- Side wall of the guard over a grab's ram and hoses, with one on each side of the ram; 360 a year.
- Datum: r from the grab's axis, h up from the deck's top.
- It is welded to the leg of a folded hood, whose edge runs from r 352, h 410 to r 562, h 15. Below the hood the cheek alone covers the ram's foot, down to h −188.
- The deck is 25 mm thick and ends at r 362 here, in a notch 184 mm wide with corners rounded to 12.5 mm. Both cheeks pass down through it.
- A 15 mm tab outside the cheek takes two M12 screws at r 350.5 and 385.5, h 24. They are turned from outside.
- A 16 mm peg at r 348, h 363 sits in a fork that is open below. It keeps the guard's top from moving in or out, but carries no weight.
- The pivot ear's top is rounded to 55 mm about r 391, h −233. Stay clear of it.
- The ram's lower pin comes to r 503, h −55 with the tine open, and fitters look at it from outside.
- Scrap strikes the cheek. The unscrewed guard must not drop.

This plate is armour, nut and foot in one. It is laser-cut from 12 mm S355, then drilled and tapped. The thickness gives the two M12 screws one diameter of thread, so nobody has to reach a nut inside the guard.

A step in the inner edge lies above the deck from r 332 outward, by 1 mm at the cheek's outer face and, as the cheek leans by 3°, by about 0.35 mm at its inner face. When the screws are out, the guard settles on about 30 mm of deck instead of falling. Just outside the step, the edge passes the deck's rim with 10 mm to spare at the inner face. The outer face has less: about 3 mm to the notch's rounded corner and 2 mm to its side.

Lower down, the edge moves out to r 440 and clears the ear's rounded top by about 22 mm at the guard's foot. The foot is cut level at h −188.

An 84 mm window at r 500, h −68 opens onto the lower ram pin when the tine is open. The peg has a 16.3 mm hole and is welded in. The corners at toe, heel and step are rounded to 25 mm.

The part in CadQuery (millimetres):

```python
"""Guard cheek, drawn flat: x runs down along the hood, y in toward the grab's axis, z through the plate.

Heights in the constants count from the top of the grab's lid, 542 above the deck's top: h = z + 542.
"""

from math import asin, cos, radians, sin, tan
import cadquery as cq

TIE_Z = -144
TIE_T = 12
DECK_Z = -542
GUARD_R, GUARD_Z, GUARD_SLOPE, GUARD_TAPER = 397, -110, 28, 3.5
GUARD_FACE_L = 448
GUARD_T = 8
GUARD_BEND = 22
GUARD_FOOT_Z, GUARD_CORNER = -730, 25
GUARD_LEG = 20  # a guard is too deep for the brake, so its cheeks are welded on
CHEEK_T, CHEEK_TOP, CHEEK_PLAY = 12, 79, 1  # thickness, depth at the top, and play over the deck
GUARD_HEEL = [(440, GUARD_FOOT_Z), (440, -680), (372, -565)]  # inner edge of a side
GUARD_STEP = [(372, DECK_Z + CHEEK_PLAY), (332, DECK_Z + CHEEK_PLAY), (332, -497), (390, -485)]  # it stands on the deck when unscrewed
WINDOW_R, WINDOW_Z, WINDOW_D = 500, -610, 84
TAB_HOLE = 24
TAB_R = 368
TAB_SCREWS = 35
FORK_T = 12
FORK_HOLE = 22
FORK_PLAY = 1
PEG_R = 348
PEG_D = 16
FIT_UP = 0.3

SIDES = (-1, 1)
GUARD = cq.Plane(
    origin=(GUARD_R, 0, GUARD_Z),
    xDir=(sin(radians(GUARD_SLOPE)), 0, -cos(radians(GUARD_SLOPE))),
    normal=(cos(radians(GUARD_SLOPE)), 0, sin(radians(GUARD_SLOPE))),
)
GUARD_OUTER = GUARD_BEND + GUARD_T
GUARD_SIDE_X = -GUARD_OUTER * sin(radians(GUARD_TAPER))  # where a side starts, along the guard
TAB_LEAN = asin(sin(radians(GUARD_TAPER)) * cos(radians(GUARD_SLOPE)))
PEG = (PEG_R, TIE_Z - TIE_T - FORK_HOLE * cos(TAB_LEAN) - (FORK_T + FORK_PLAY) * sin(TAB_LEAN))
TAB = (TAB_R, DECK_Z + TAB_HOLE * cos(TAB_LEAN))
GUARD_SCREWS = [(TAB_R + s * TAB_SCREWS / 2, TAB[1]) for s in SIDES]


def on_guard_side(r, z):
    """Where a point (r, z) of the upright plane through the grab's axis and the ram lies on a guard's side."""
    spot = GUARD.toLocalCoords(cq.Vector(r, 0, z))
    return (spot.x - GUARD_SIDE_X) / cos(radians(GUARD_TAPER)), -spot.z - GUARD_OUTER


heel, step = ([on_guard_side(*corner) for corner in corners] for corners in (GUARD_HEEL, GUARD_STEP))
toe = (heel[0][0] + heel[0][1] * tan(radians(GUARD_SLOPE)), 0)
outline = [(0, GUARD_LEG), (GUARD_FACE_L, GUARD_LEG), (GUARD_FACE_L, 0), toe, *heel, *step, (0, CHEEK_TOP - GUARD_OUTER)]
rounded = [cq.Vector(x, y, CHEEK_T / 2) for x, y in (toe, *heel, step[-1])]

cheek = (
    cq.Workplane("XY")
    .polyline(outline)
    .close()
    .extrude(CHEEK_T)
    .edges("|Z")
    .filter(lambda e: any((e.Center() - corner).Length < 0.01 for corner in rounded))
    .fillet(GUARD_CORNER)
)
cheek = (
    cheek.faces(">Z")
    .workplane(origin=(0, 0, 0))
    .pushPoints([on_guard_side(WINDOW_R, WINDOW_Z)])
    .hole(WINDOW_D)
    .pushPoints([on_guard_side(*PEG)])
    .hole(PEG_D + FIT_UP)
    .pushPoints([on_guard_side(*screw) for screw in GUARD_SCREWS])
    .hole(12)
)

result = cheek
```
